- A hook for coiled welding lead on the push handle of a workshop cart; 400 a year.
- It is fixed to the rear of an upright steel tube, 32 mm in diameter with a 2 mm wall. Datum: the tube's rearmost line.
- The handle's cross bar passes higher up, 243 mm behind the datum. The hook must stay inside that, so that nobody walks into it.
- It holds a bundle up to 130 mm wide and 45 mm high, which must not slide off while the cart rolls.
- Load: 150 N, at worst at the outer end.
- Leads are thrown on and dragged off, so no sharp edges.

One length of round rod with a single bend does the job, welded by its square end to the tube. It runs 155 mm straight back and then turns up 62 mm. Up to the bend there are 137 mm of straight seat for the 130 mm bundle, and the end stands 56 mm above the rod's top, higher than the bundle.

At the root, 150 N × 149 mm is 22 N m. In 12 mm rod that gives 132 MPa. A 10 mm rod would see about 228 MPa, too near the yield of common S235 for a part that gets knocked, so it is 12 mm in S355. Round rod is kind to cable jackets, and its ends are deburred. The bend's radius is 18 mm, one and a half times the rod, which bends cold without cracking.

The part in CadQuery (millimetres):

```python
"""Cable hook."""

import cadquery as cq

HOOK_D = 12
HOOK_R = 18
HOOK_POINTS = [(0, 0), (155, 0), (155, 62)]  # x, z

start, corner, end = HOOK_POINTS

path = (
    cq.Workplane("XZ")
    .moveTo(*start)
    .lineTo(corner[0] - HOOK_R, corner[1])
    .tangentArcPoint((HOOK_R, HOOK_R), relative=True)
    .lineTo(*end)
)

result = cq.Workplane("YZ").circle(HOOK_D / 2).sweep(path)
```
